- A reference on the front of a robot's base. Whoever installs the robot lays a straightedge or square against it to line the base up with the cell, to about 0.5 mm.
- Datum: the floor, and the base's centreline.
- Seat: a milled upright pad, 46 mm wide, which reaches from the floor to 59 mm up. Its face is 203 mm ahead of the base's upright axis, from which the program counts x.
- Threads in the pad: four M4 on a 26 mm square, whose centre is on the centreline, 36 mm above the floor. Their heads are 7 mm across.
- No working load, but boots and pallets knock it.
- Coolant splashes it.
- One per robot, 400 a year.

All this piece has to offer is a flat face and straight edges that can be found with a square. A 40 mm square plate does that. It lies inside the 46 mm pad with 3 mm to spare on each side, and its lower edge stays 16 mm off the floor, clear of dirt.

Laser-cut S235 is straight enough for 0.5 mm, and needs no machining. At 6 mm thick it gives the square an edge to rest on and shrugs off knocks. The corners are rounded to 3 mm.

The screws pass through 4.5 mm holes, which leave 0.25 mm of play each way, so the plate is squared up before they are tightened. Their heads stand on the face, but leave a strip 19 mm wide between them for the straightedge. The plate is tumbled and painted against rust.

CAD program (OpenSCAD, mm):

```openscad
// Zero block.

$fn = 96;
eps = 0.01;

CLEARANCE = 4.5;  // M4

// datum plate
ZERO_X = 203;
ZERO_W = 40;
ZERO_Z = 36;
ZERO_T = 6;
ZERO_R = 3;
ZERO_BOLTS = 26;  // bolt spacing

// Looks toward +x, drawn on in y and z.
module front(x, y = 0, z = 0) {
    translate([x, y, z]) rotate([90, 0, 90]) children();
}

module grid(w, h) {
    for (i = [-1, 1], j = [-1, 1])
        translate([i * w / 2, j * h / 2]) children();
}

module oblong(w, h, r) {
    offset(r = r) square([w - 2 * r, h - 2 * r], center = true);
}

// A flat cover with its screw holes.
module plate() {
    difference() {
        linear_extrude(ZERO_T) oblong(ZERO_W, ZERO_W, ZERO_R);
        grid(ZERO_BOLTS, ZERO_BOLTS)
            translate([0, 0, -eps]) cylinder(d = CLEARANCE, h = ZERO_T + 2 * eps);
    }
}

front(ZERO_X, 0, ZERO_Z) plate();
```
